- Takes the sheath ends of five control cables in a bank of hand levers.
- Distances run rearward from the bank's front plate, to which this part is welded. The cables pass vertically at 28.75, 74.75, 114.75, 214.75 and 274.75 mm, all in one line.
- Each sheath ends in an M8 threaded adjuster with a nut on both sides.
- A fixed bracket stands at 290.75 mm. It is 6.35 mm thick, with a slot 21 mm wide and 10.1 mm high. The bank slides into it from the front and must come out again.
- The last two cables, for steering, can each push vertically with 1.3 kN.
- Splash and dust under a deck; 300 a year.

This is a small beam, welded at the front and resting in the slot at the rear. With both steering cables loaded and the weld's stiffness ignored, the moment at the fourth hole is about 91 N·m. A plate 40 mm wide and 9.5 mm thick, less a 9 mm hole, then sees 194 MPa. That is below the 235 MPa yield of S235, and the weld brings it down further.

The same thickness fits the slot with 0.3 mm above and below. The rear end narrows to a 20 mm tongue, which passes right through the bracket at full width and then tapers, so it finds the slot sideways while the bank is pushed in blind. In height it has only the 0.3 mm, about 290 mm from the weld, and a square tip would catch on the slot's edge. The last 4 mm of the tongue are therefore also bevelled, 2 mm deep above and below, so the tip still enters when it arrives up to 2.3 mm high or low. The shoulders stop 2 mm short of the bracket, so they never hold the bank off its bolts.

Laser cutting makes the outline, the tongue's two bevels are ground, and the five 9 mm holes are drilled to clear the M8 adjusters.

The part in build123d (millimetres):

```python
"""Cable stop. x runs rearward, and the front plate's face is at x = -1308.75; the holes lie along y = -456, and the underside is at z = 0."""

import math
from functools import cache
from build123d import *

PLATE_10 = 9.53
CLEAR = {6: 6.6, 8: 9, 10: 11, 12: 13.5, 16: 17.5}
HUB_LENGTH = 37.5
LEVER_PLAY = 0.25
SET_COLLAR = (16, 28, 12)
CABLE_ASIDE = 10
CRANK_ASIDE = 16
CABLE_STOP_Y = -456
CABLE_STOP_HALF = 20
CLUTCH_LEVER_X, GEAR_LEVER_X, RANGE_LEVER_X, STEER_X = -1290, -1250, -1210, (-1110, -1050)
CABLE_X = [CLUTCH_LEVER_X + CABLE_ASIDE, *[x + CRANK_ASIDE for x in (GEAR_LEVER_X, RANGE_LEVER_X, *STEER_X)]]
LEVER_SHAFT_X = (CLUTCH_LEVER_X - HUB_LENGTH / 2, STEER_X[1] + HUB_LENGTH / 2 + LEVER_PLAY + SET_COLLAR[2] + 1)
UP = (0, 0, 1)


def rounded(points, closed):
    """Lines and arcs through corners (x, y) or (x, y, radius)."""
    corners, stops = [Vector(p[0], p[1]) for p in points], []
    for k, p in enumerate(corners):
        if len(points[k]) < 3:
            stops.append([p])
            continue
        back, on = (corners[k - 1] - p).normalized(), (corners[(k + 1) % len(corners)] - p).normalized()
        half, r = math.radians(back.get_angle(on)) / 2, points[k][2]
        stops.append([p + back * (r / math.tan(half)), p + (back + on).normalized() * (r / math.sin(half) - r), p + on * (r / math.tan(half))])
    edges = []
    for k, stop in enumerate(stops):
        if len(stop) == 3:
            edges.append(Edge.make_three_point_arc(*stop))
        following = stops[(k + 1) % len(stops)][0]
        if (closed or k < len(stops) - 1) and (following - stop[-1]).length > 1e-6:
            edges.append(Edge.make_line(stop[-1], following))
    return edges


def facing_up(edges):
    face = Face(Wire(edges))
    return face if face.normal_at().Z > 0 else -face


def outline(points):
    return facing_up(rounded(points, True))


def both_ends(points):
    return [*points, *[(r, -z, *rest) for r, z, *rest in points[::-1]]]


def boss(d, length, spots, along=UP, mode=Mode.ADD):
    add([Solid.make_cylinder(d / 2, length, Plane(Vector(spot), z_dir=along)) for spot in spots], mode=mode)


def drill(d, depth, spots, along=UP):
    boss(d, depth, spots, along, Mode.SUBTRACT)


@cache
def make_cable_stop():  # the sheaths of five cables bear on it; its tongue goes into the lever bracket
    a, b = LEVER_SHAFT_X[0], LEVER_SHAFT_X[1] - 2
    with BuildPart() as stop:
        half = [(a, -CABLE_STOP_HALF), (b, -CABLE_STOP_HALF), (b, -10), (b + 10, -10), (b + 14, -7)]
        extrude(Pos(0, CABLE_STOP_Y) * outline(both_ends(half)), PLATE_10)
        side = [(a, 0), (b + 10, 0), (b + 14, 2), (b + 14, PLATE_10 - 2), (b + 10, PLATE_10), (a, PLATE_10)]  # bevelled above and below, so that the tongue finds its slot in height too
        extrude(Plane.XZ.offset(-CABLE_STOP_Y) * outline(side), 2 * CABLE_STOP_HALF, both=True, mode=Mode.INTERSECT)
        drill(CLEAR[8], PLATE_10, [(x, CABLE_STOP_Y) for x in CABLE_X])
    return stop.part


result = make_cable_stop()
```
